- Gear wheel of the first reduction in a small gearmotor. It must turn its countershaft at 12/55 of motor speed, about 299 rpm, both ways, for 20,000 hours.
- Datum: the rear face of the countershaft's bearing, whose inner ring is 13.8 mm across. Its shield lies 0.3 mm deeper, and its outer ring starts at 19.2 mm across.
- Countershaft: 9 mm, with a 3 x 3 key from 1 to 11 mm and a circlip at 12 mm.
- Mating pinion: 12 teeth, module 0.8, right-hand helix 26.7°, profile shift +0.4, from 4 to 13 mm. Centres 30 mm.
- The bearing's casting has a 20 mm opening round the shaft. Outside that it reaches back to 2.5 mm.
- The output shaft lies in line with the pinion. It and its bearing, 32 mm across, end at 3 mm and can float 0.3 mm further back.
- The housing wall comes within 25.7 mm of the wheel's axis.
- Torque: 6.4 N m running, 9.2 N m when the brake slips.
- Runs in grease that is never changed.
- Needed: 12,000 a year.

At 299 rpm, 20,000 hours make 359 million turns, and every tooth is loaded once in each. I choose 16MnCr5: hard flanks for wear, over a core that stays tough when the brake bites. The wheel is turned from bar, broached, hobbed and case-hardened, and the bore is finished last.

The ratio asks for 55 teeth. With the pinion's module and helix the centres come to 0.8 × 67 / (2 × cos 26.7°) = 30 mm. The pinion's shift of +0.4 is therefore answered by −0.4 here, and the helix is left-hand. The tips reach 25.1 mm and clear the housing by over 0.6 mm.

The teeth are 8 mm wide, inside the pinion's 9 mm. A hub 17 mm across and 4 mm long passes through the casting's opening to the bearing. There it rests on the inner ring and stands 0.3 mm off the shield. It holds the toothed disc 1.5 mm clear of the casting and 1 mm clear of the output shaft and its bearing, or 0.7 mm when these float back. Hub and disc together are 12 mm long and cover the whole key.

CAD program (FreeCAD, mm):

```python
"""First wheel."""

import FreeCAD as App
import Part
from FreeCAD import Vector
from math import acos, atan, cos, degrees, pi, radians, sin, tan

SNUG = 0.01
LEAD_IN = (0.4, 1.1)
B609_D = 9  # ISO 15
FIRST_KEY = (3, 1.4)  # DIN 6885 A: width, depth in hub
CENTRES, PRESSURE_ANGLE, BACKLASH = 30, 20, 0.05
ADDENDUM, DEDENDUM = 0.95, 1.25  # in modules; the shortened tips keep a land of over 0.4 module for hardening
HELIX_1 = degrees(acos(0.8 * (12 + 55) / 2 / CENTRES))
WHEEL_1 = (0.8, 55, -0.4, -HELIX_1, 8)  # module, teeth, shift, helix, width
FIRST_HUB_D = 17
FIRST_HUB_L = 4


def on_circle(d, angle):
    return Vector(d / 2 * cos(radians(angle)), d / 2 * sin(radians(angle)), 0)


def keyed_bore(key, d, length):
    b, hub = key
    keyway = Part.makeBox(d / 2 + hub, b, length, Vector(0, -b / 2, 0))
    return Part.makeCylinder(d / 2, length).fuse(keyway)


def tip_d(module, teeth, shift, helix):
    return module * (teeth / cos(radians(helix)) + 2 * (ADDENDUM + shift))


def toothed(module, teeth, shift, helix_angle, width):
    """Helical involute teeth from z = 0, where a tooth points along x."""
    helix, normal = radians(helix_angle), radians(PRESSURE_ANGLE)
    pitch, across = module * teeth / cos(helix), atan(tan(normal) / cos(helix))
    base, tip = pitch * cos(across), tip_d(module, teeth, shift, helix_angle)
    root, step = tip - 2 * (ADDENDUM + DEDENDUM) * module, 360 / teeth

    def half(d):
        roll = acos(min(base / d, 1))
        return degrees((pi / 2 + 2 * shift * tan(normal)) / teeth - BACKLASH / pitch + tan(across) - across - tan(roll) + roll)

    def spline(points):
        curve = Part.BSplineCurve()
        curve.interpolate(points)
        return curve.toShape()

    flank = [root + (tip - root) * i / 4 for i in range(5)]
    edges = []
    for a in (step * i for i in range(teeth)):
        rise = [on_circle(d, a - half(d)) for d in flank]
        fall = [on_circle(d, a + half(d)) for d in flank]
        edges += [
            spline(rise),
            Part.Arc(rise[-1], on_circle(tip, a), fall[-1]).toShape(),
            spline(fall),
            Part.Arc(fall[0], on_circle(root, a + step / 2), on_circle(root, a + step - half(root))).toShape(),
        ]
    section = Part.Wire(edges)

    # sweep straight up, turned by a helix around the axis
    spine = Part.Wire([Part.makeLine(Vector(0, 0, 0), Vector(0, 0, width))])
    guide = Part.Wire(Part.makeHelix(pi * pitch / abs(tan(helix)), width, 1, 0, helix < 0))
    sweep = Part.BRepOffsetAPI.MakePipeShell(spine)
    sweep.setAuxiliarySpine(guide, True, 0)
    sweep.add(section)
    sweep.build()
    sweep.makeSolid()
    return sweep.shape()


hub_d = FIRST_HUB_D
hub_l = FIRST_HUB_L
bore = B609_D - SNUG
key = FIRST_KEY

length = hub_l + WHEEL_1[-1]
part = Part.makeCylinder(hub_d / 2, hub_l)
part = part.fuse(toothed(*WHEEL_1).translated(Vector(0, 0, hub_l)))
part = part.cut(keyed_bore(key, bore, length))

# lead-ins at both mouths of the bore
c, run = LEAD_IN
part = part.cut(Part.makeCone(bore / 2 + c, bore / 2, run))
part = part.cut(Part.makeCone(bore / 2, bore / 2 + c, run, Vector(0, 0, length - run)))

result = part.removeSplitter()
Part.show(result)
```
